Three things meet in this part: a standing riser below, a pressure gauge above and a gas valve behind. It joins their passages and carries gauge and valve.

The datum is the point where the three axes cross. Riser and valve each have a G1/4 stud (ISO 228) with a 9.95 mm nose, 5.5 mm long, and a 1.5 mm O-ring in a groove that ends 3 mm from the tip. Half a turn back from home, the riser's tip is 3.7 mm below the datum and the valve's 8.7 mm behind it. Both must seal anywhere within one turn back. The valve's block begins 29 mm behind. The gauge has an M14 x 1.5 stud, 11 mm long, with a 5 mm pilot, 2 mm long, and seals on a copper ring of 9.3 mm.

Loads: 100 N from any side, 105 mm above the datum. Service: vacuum to 1.5 bar, argon at 5 l/min. Quantity: 300 a year.

At 300 a year I mill a T from 304 flat bar, then turn, relieve and thread each boss with its port.

The two G1/4 ports are alike, 16.5 mm deep. At the bottom is a plain 10 mm bore, 4.5 mm long. The O-ring's groove ends 3 mm from the stud's tip, and one turn back adds 1.34 mm, so the seal never leaves the bore. A cone from 11 mm leads the O-ring in past the thread relief.

The gauge port has a flat floor for the copper ring, 7.1 mm above the datum, and a 5.5 mm hole, 2 mm deep, below it. A 5 mm passage runs up the middle and a 4 mm one comes in from the valve.

The upright bosses are 19.5 mm across, which leaves 3 mm round the riser's thread. There, 100 N at 125 mm from the mouth gives 12.5 N m on 577 mm³, only 22 MPa. The rear branch ends at 24.5 mm, clear of the valve's block.

CAD program (FreeCAD, mm):

```python
"""Tee."""

import math
import FreeCAD as App
import Part
from FreeCAD import Vector

EDGE = 0.3  # broken edges
POINT_SLOPE = math.tan(math.radians(20))  # of a 140 degree drill
G14_D = 13.16
M14_D = 14
PORT_DEPTH = 16.5
PORT_RELIEF = 2
PORT_BORE, PORT_BORE_L, PORT_LEAD_IN_D = 10, 4.5, 11
NOSE_L = 5.5
PASSAGE_D = 5
PILOT_L = 2
PILOT_ROOM_D = 5.5
TEE_W = 22
TEE_DEEP = 20
TEE_H = 23
BOSS_D, BOSS_END = 19.5, 19.5
BRANCH_KNEE, BRANCH_END, BRANCH_END_D, GAUGE_FLOOR = 18, 24.5, 16.5, 7.1
RISER_FLOOR, VALVE_FLOOR = BOSS_END - PORT_DEPTH, BRANCH_END - PORT_DEPTH
CROSS_BORE = 4

UP, DOWN, BRANCH = Vector(0, 0, 1), Vector(0, 0, -1), Vector(0, 1, 0)


def turned(*points, axis=UP):
    """Revolves (diameter, height) points about an axis through the origin, square to X."""
    outline = [(0, points[0][1]), *[(d / 2, z) for d, z in points], (0, points[-1][1])]
    corners = [Vector(r, 0, 0) + axis * z for r, z in dict.fromkeys(outline)]
    half = Part.Face(Part.makePolygon(corners + corners[:1]))
    return Part.makeSolid(half.revolve(Vector(0, 0, 0), axis, 360).Shells[0])


def drilled(d, start, end, axis=UP):
    """A blind hole that ends in a 140 degree point."""
    point = math.copysign(d / 2 * POINT_SLOPE, end - start)
    return turned((d, start), (d, end), (0, end + point), axis=axis)


def port(axis, d, end, floor, *below):
    """A threaded port with a relief at its floor, and the steps that lie below it."""
    return turned((d + 2 * EDGE, end), (d, end - EDGE), (d, floor + PORT_RELIEF), (d + EDGE, floor + PORT_RELIEF), (d + EDGE, floor),
                  *below, axis=axis)


body = Part.makeBox(TEE_W, TEE_DEEP, TEE_H, Vector(-TEE_W / 2, -TEE_DEEP / 2, -TEE_H / 2))
boss = turned((BOSS_D - 2 * EDGE, -BOSS_END), (BOSS_D, -BOSS_END + EDGE),
              (BOSS_D, BOSS_END - EDGE), (BOSS_D - 2 * EDGE, BOSS_END))
branch = turned((BOSS_D, VALVE_FLOOR), (BOSS_D, BRANCH_KNEE), (BRANCH_END_D, BRANCH_END), axis=BRANCH)
tee = body.fuse(boss).fuse(branch).removeSplitter()

tee = tee.cut(port(UP, M14_D, BOSS_END, GAUGE_FLOOR, (PILOT_ROOM_D, GAUGE_FLOOR), (PILOT_ROOM_D, GAUGE_FLOOR - PILOT_L)))
for axis, end, floor in (DOWN, BOSS_END, RISER_FLOOR), (BRANCH, BRANCH_END, VALVE_FLOOR):
    tee = tee.cut(port(axis, G14_D, end, floor + NOSE_L, (PORT_LEAD_IN_D, floor + NOSE_L), (PORT_BORE, floor + PORT_BORE_L), (PORT_BORE, floor)))
tee = tee.cut(Part.makeCylinder(PASSAGE_D / 2, GAUGE_FLOOR + RISER_FLOOR, Vector(0, 0, -RISER_FLOOR)))
tee = tee.cut(drilled(CROSS_BORE, VALVE_FLOOR, 0, BRANCH))

result = tee.removeSplitter()
Part.show(result)
```
